- Drives a carriage along a fixed gear rack.
- The rack is steel, module 1, 20° pressure angle; its pitch line is 10 mm from the motor's axis. Its teeth lie 16 to 26 mm from the motor's mounting face.
- Motor shaft: 5 mm, ending 24 mm from the mounting face, with a flat 0.5 mm deep from 9 mm outward.
- A 10 mm plate covers the mounting face; its hole round the shaft is 22.5 mm.
- Torque: at most 267 N mm, reversing, over 1,040 mm of travel. Little lubrication, some solvent vapour.
- Must come off the shaft for service.
- 200 a year.

The rack and the axis distance fix a pitch diameter of 20 mm, so module 1 gives 20 teeth and 62.8 mm of travel a turn. The tooth force is 267 / 10 = 27 N. On an 8 mm face that bends a tooth with about 27 / (8 x 1 x 0.32) = 10.5 MPa, little enough for brass. C360 turns easily and runs well against steel with little grease.

The blank is turned and the teeth are hobbed with 0.1 mm backlash. The 8 mm face fits inside the rack's 10 mm width with some room for axial setting.

The hub is 7 mm long and 16 mm in diameter. That is below the 17.5 mm root circle, so the hob runs out freely over it. An M3 set screw in the middle of the hub bears on the shaft's flat and can be reached between plate and rack.

The part in CadQuery (millimetres):

```python
"""Pinion. z = 0 is where hub and teeth meet, 16.5 mm from the motor's mounting face; the hub points to the motor."""

from math import cos, pi, radians, sin, tan
import cadquery as cq

MODULE = 1
PINION_TEETH = 20
BACKLASH = 0.1
HUB_D, HUB_L, FACE_W = 16, 7, 8
SHAFT_D = 5

pitch_r, angle = MODULE * PINION_TEETH / 2, radians(20)
base_r, root_r, tip_r = pitch_r * cos(angle), pitch_r - 1.25 * MODULE, pitch_r + MODULE
start = -(pi * MODULE / 2 - BACKLASH) / (2 * pitch_r) - tan(angle) + angle
rolls = [((tip_r / base_r) ** 2 - 1) ** 0.5 * n / 5 for n in range(6)]
flank = [(base_r * (cos(start + a) + a * sin(start + a)), base_r * (sin(start + a) - a * cos(start + a))) for a in rolls]
far_flank = [(x, -y) for x, y in reversed(flank)]

tooth = (
    cq.Workplane("XY")
    .moveTo(root_r - 1, 0)
    .lineTo(root_r * cos(start), root_r * sin(start))
    .lineTo(*flank[0])
    .spline(flank[1:], includeCurrent=True)
    .lineTo(*far_flank[0])
    .spline(far_flank[1:], includeCurrent=True)
    .lineTo(root_r * cos(start), -root_r * sin(start))
    .close()
    .extrude(FACE_W)
)

p = cq.Workplane("XY").circle(root_r).extrude(FACE_W)
for n in range(PINION_TEETH):
    p = p.union(tooth.rotate((0, 0, 0), (0, 0, 1), 360 * n / PINION_TEETH))

hub = cq.Workplane("XY").circle(HUB_D / 2).extrude(-HUB_L)
shaft = cq.Workplane("XY", origin=(0, 0, -HUB_L)).circle(SHAFT_D / 2).extrude(HUB_L + FACE_W)
hub_fix = cq.Workplane("YZ", origin=(0, 0, -HUB_L / 2)).circle(3 / 2).extrude(HUB_D / 2)

result = p.union(hub).cut(shaft).cut(hub_fix)
```
